The rear end of a 57 mm square rod actuator hangs on the customer's pin, and this part joins the two. All distances run rearward from its joint with the body.

- Body: 51 mm bore, sealed against water jets; a 3 × 10 mm earthing pin crosses the joint, 16.3 mm to the right of the axis, seen from behind, and 24.3 mm below it.
- Four 5 mm tie rods on a 45.8 mm square, with 10 mm washers seated at 25 mm.
- An encoder plug and its leads reach 11 mm past the joint, within a 44 mm circle.
- Customer's eye: 19.05 mm thick, up to 20 mm radius, on a 12.7 mm cross pin at 47.5 mm.
- Two pressed bushes, 15.94 mm outside and 9.45 mm long, one each side of the eye.
- Load: 5.5 kN push or pull along the axis, swinging on the pin.
- Yearly need: 1,000.

With an eye in the middle and a bush on each side, the shape is a fork. Its gap is 19.2 mm, which leaves the eye 0.15 mm of play, and each lug is 9.45 mm thick to match its bush.

The lugs are rounded to 15.5 mm radius, so 7.55 mm stands beside each 15.9 mm eye. The four sections add up to 285 mm², and 5.5 kN gives 19 MPa. Aluminium 6061 is ample, and 1.5 mm fillets ease the lugs' roots.

The base is 25 mm thick. A 46 mm recess, 15 mm deep, gives the encoder's leads their turning room and leaves a closed 10 mm floor, so the clevis is also the actuator's watertight rear wall. A short spigot with an O-ring groove enters the body.

It is milled from a block, with the spigot turned. Both eyes are reamed in one pass, so that the pin runs straight through.

The part in OpenSCAD (millimetres):

```openscad
// Clevis.

$fn = 192;
eps = 0.01;

FRAME = 57;
BASE_L = 25;
BODY_R = 4;
EDGE = 0.3;
TIE_PITCH = 45.8;
TIE_HOLE = 5.5;
TIES = [for (c = [[1, 1], [-1, 1], [-1, -1], [1, -1]]) c * TIE_PITCH / 2];
BORE = 51;
SPIGOT_L = 5.5;
SPIGOT_EDGE = 0.5;
CLEVIS_PLAY = 0.12;
RECESS = 46;
GLAND_W = 2;
GLAND_DEEP = 1.2;
GLAND_AT = 1.5;
DOWEL = [16.3, -24.3];
DOWEL_D = 3;
DOWEL_DEEP = 5.5;
COVER_DEEP = 15;
PIN_Z = 47.5;
LUG_R = 15.5;
FORK_W = 38.1;
LUG_ROOT = 1.5;
FORK_GAP = 19.2;
EYE_D = 15.9;
BUSH_L = (FORK_W - FORK_GAP) / 2;

// The housing's spigot, ahead of z = 0, with its gland.
module spigot() {
    r = (BORE - CLEVIS_PLAY) / 2;
    gland_r = BORE / 2 - GLAND_DEEP;
    rotate_extrude()
        polygon([
            [0, -SPIGOT_L],
            [r - SPIGOT_EDGE, -SPIGOT_L],
            [r, -SPIGOT_L + SPIGOT_EDGE],
            [r, -GLAND_AT - GLAND_W],
            [gland_r, -GLAND_AT - GLAND_W],
            [gland_r, -GLAND_AT],
            [r, -GLAND_AT],
            [r, eps],
            [0, eps]
        ]);
}

// The room inside the front, chamfered at its mouth.
module recess() {
    r = RECESS / 2;
    rotate_extrude()
        polygon([
            [0, -SPIGOT_L - eps],
            [r + EDGE, -SPIGOT_L - eps],
            [r + EDGE, -SPIGOT_L],
            [r, -SPIGOT_L + EDGE],
            [r, COVER_DEEP],
            [0, COVER_DEEP]
        ]);
}

// For the spring pin, in the joint face at z = 0.
module dowel_hole() {
    translate(DOWEL) {
        translate([0, 0, -eps])
            cylinder(d = DOWEL_D, h = DOWEL_DEEP + 2 * eps);
        translate([0, 0, DOWEL_DEEP])
            cylinder(d1 = DOWEL_D, d2 = 0.01, h = 0.3 * DOWEL_D);
    }
}

// An upright strip whose foot flares out in a fillet on each side.
module flared(width, height) {
    steps = $fn / 4;
    side = concat(
        [[width / 2 + LUG_ROOT, -eps]],
        [for (i = [steps:-1:0])
            let (a = 90 * i / steps)
            [width / 2 + LUG_ROOT * (1 - cos(a)), LUG_ROOT * (1 - sin(a))]],
        [[width / 2, height]]
    );
    polygon(concat(
        side,
        [for (i = [len(side) - 1:-1:0]) [-side[i][0], side[i][1]]]
    ));
}

// One lug of the fork, standing on z = 0; the root fillets meet in mitres.
module lug() {
    pin = PIN_Z - BASE_L;
    intersection() {
        rotate([90, 0, 90])
            linear_extrude(BUSH_L + 2 * LUG_ROOT + 2, center = true)
                difference() {
                    union() {
                        flared(2 * LUG_R, pin);
                        translate([0, pin]) circle(LUG_R);
                    }
                    translate([0, pin]) circle(d = EYE_D);
                }
        rotate([90, 0, 0])
            linear_extrude(2 * (LUG_R + LUG_ROOT) + 2, center = true)
                flared(BUSH_L, pin + LUG_R + 1);
    }
}

difference() {
    union() {
        linear_extrude(BASE_L)
            offset(r = BODY_R)
                square(FRAME - 2 * BODY_R, center = true);
        spigot();
        for (side = [-1, 1])
            translate([side * (FORK_GAP + BUSH_L) / 2, 0, BASE_L])
                lug();
    }
    recess();
    for (tie = TIES)
        translate([tie[0], tie[1], -eps])
            cylinder(d = TIE_HOLE, h = BASE_L + 2 * eps);
    dowel_hole();
}
```
